This screw drives the pusher of a laboratory syringe pump through a sideways-releasing half nut with a square thread, 6 mm by 1 mm lead. Take as datum the face of a spacer ring, 5 mm bore, that receives the screw's thrust. The nut works from 6 to 159 mm in front of it. A 624 bearing (4 mm bore, 5 mm wide) supports the far end from 180 mm on, and the screw must float in it.

Behind the datum, all on 5 mm bores, come the ring (6 mm), a bearing (7), another ring (6) and a pulley (15) whose M3 set screw is 22 mm back. An M5 lock nut, 6.2 mm long, clamps the stack, and a cover stands 43.5 mm back. The nut loads the screw with 275 N in work and 740 N in a stall, when the torque is 0.36 N m. Spilt water and ethanol may reach it. 400 are needed a year.

The stack behind the datum fixes the drive end: a 4.99 mm journal, an M5 thread at its tail that runs in under the pulley, and a flat 0.5 mm deep for the set screw. A 1 mm undercut at the shoulder lets the ring seat squarely.

I turn it from ground 6 mm bar in free-cutting 303 stainless, so the thread's crests are the bar's own surface. The groove is 0.55 mm wide on a 4.9 mm root. Against a matching nut that leaves 0.1 mm of backlash, so the nut can draw out sideways. A 2 mm neck, 4.6 mm in diameter, gives the threading tool somewhere to start.

In a stall, up to 152 mm of screw is in compression. With pinned ends it buckles at about 2300 N, three times the load. The neck sees 740 / 16.6 = 45 MPa, and the torque adds 19 MPa of shear.

The thread stops at 178 mm, 2 mm short of the far bearing. The 3.99 mm end journal slides in that bearing's bore, so the screw can grow with heat.

The part in CadQuery (millimetres):

```python
"""Lead screw."""

import cadquery as cq

CHAMFER = 0.5
SCREW_D = 6
LEAD = 1
THREAD_DEPTH, THREAD_GAP, CREST_PLAY = 0.5, 0.55, 0.05  # the backlash of 0.1 lets the nut draw out sideways
HOUSING_X = -97
BLOCK_X = 86
FIXED_BEARING, FIXED_W = (5, 8.5, 14), 7  # 30/5, double-row angular contact: bore, inner ring, outside
END_BEARING = (4, 6.9, 13)
BEARING_W = 5
BEARING_WALL = 3
BEARING_X = -BEARING_WALL - FIXED_W
COLLAR_L = 6
SHOULDER_X = HOUSING_X - BEARING_WALL + COLLAR_L
PULLEY_X = HOUSING_X + BEARING_X - COLLAR_L
PULLEY_LOCK = 3
FLAT = 0.5
SCREW_TAIL, THREAD_END, SCREW_TIP = -41, BLOCK_X - 2 - SHOULDER_X, BLOCK_X + BEARING_W + 0.5 - SHOULDER_X
SCREW_LAND, RUN_OUT, NUT_THREAD_END = 2, 2, -32
SCREW_FLAT = PULLEY_X - PULLEY_LOCK - SHOULDER_X


def turned(*outline, bore_d=0):
    """A round piece about z, from its outline of (diameter, z)."""
    points = [(bore_d / 2, outline[0][1]), *[(d / 2, z) for d, z in outline], (bore_d / 2, outline[-1][1])]
    return cq.Workplane("XZ").polyline(points).close().revolve(360, (0, 0), (0, 1))


def flat_at(d, z, length):
    """A set screw's flat on the -x side of a shaft."""
    return cq.Workplane("XY").box(2 * FLAT, d, length).translate((-d / 2, 0, z))


def square_thread(body, d0, d1, starts):
    """Cuts a turn of right-handed square groove between two diameters from each of the places."""
    r = (d0 + d1) / 4
    helix = cq.Wire.makeHelix(LEAD, LEAD, r)
    turn = cq.Workplane("XZ").center(r, 0).rect((d1 - d0) / 2, THREAD_GAP).sweep(helix, isFrenet=True).val()
    return body.cut(cq.Workplane("XY").newObject([turn.moved(start) for start in starts]))


JOURNAL, END_JOURNAL = FIXED_BEARING[0] - 0.01, END_BEARING[0] - 0.01
SCREW_ROOT = SCREW_D - 2 * (THREAD_DEPTH + CREST_PLAY)
UNDERCUT, NECK_END = 4.6, SCREW_LAND + RUN_OUT
LEAD_SCREW = [(4, SCREW_TAIL), (JOURNAL, SCREW_TAIL + 0.5), (JOURNAL, NUT_THREAD_END - 1.5), (3.8, NUT_THREAD_END - 1.5), (3.8, NUT_THREAD_END), (JOURNAL, NUT_THREAD_END),
              (JOURNAL, -1), (UNDERCUT, -1), (UNDERCUT, 0), (SCREW_D, 0), (SCREW_D, SCREW_LAND), (UNDERCUT, SCREW_LAND), (UNDERCUT, NECK_END), (SCREW_D, NECK_END),
              (SCREW_D, THREAD_END), (END_JOURNAL, THREAD_END), (END_JOURNAL, SCREW_TIP - CHAMFER), (END_JOURNAL - 1, SCREW_TIP)]

screw = turned(*LEAD_SCREW).cut(flat_at(5, SCREW_FLAT, 4))
screw = square_thread(screw, SCREW_ROOT, SCREW_D + 0.4, [cq.Location((0, 0, z)) for z in range(NECK_END - LEAD, THREAD_END + LEAD, LEAD)])

result = screw
```
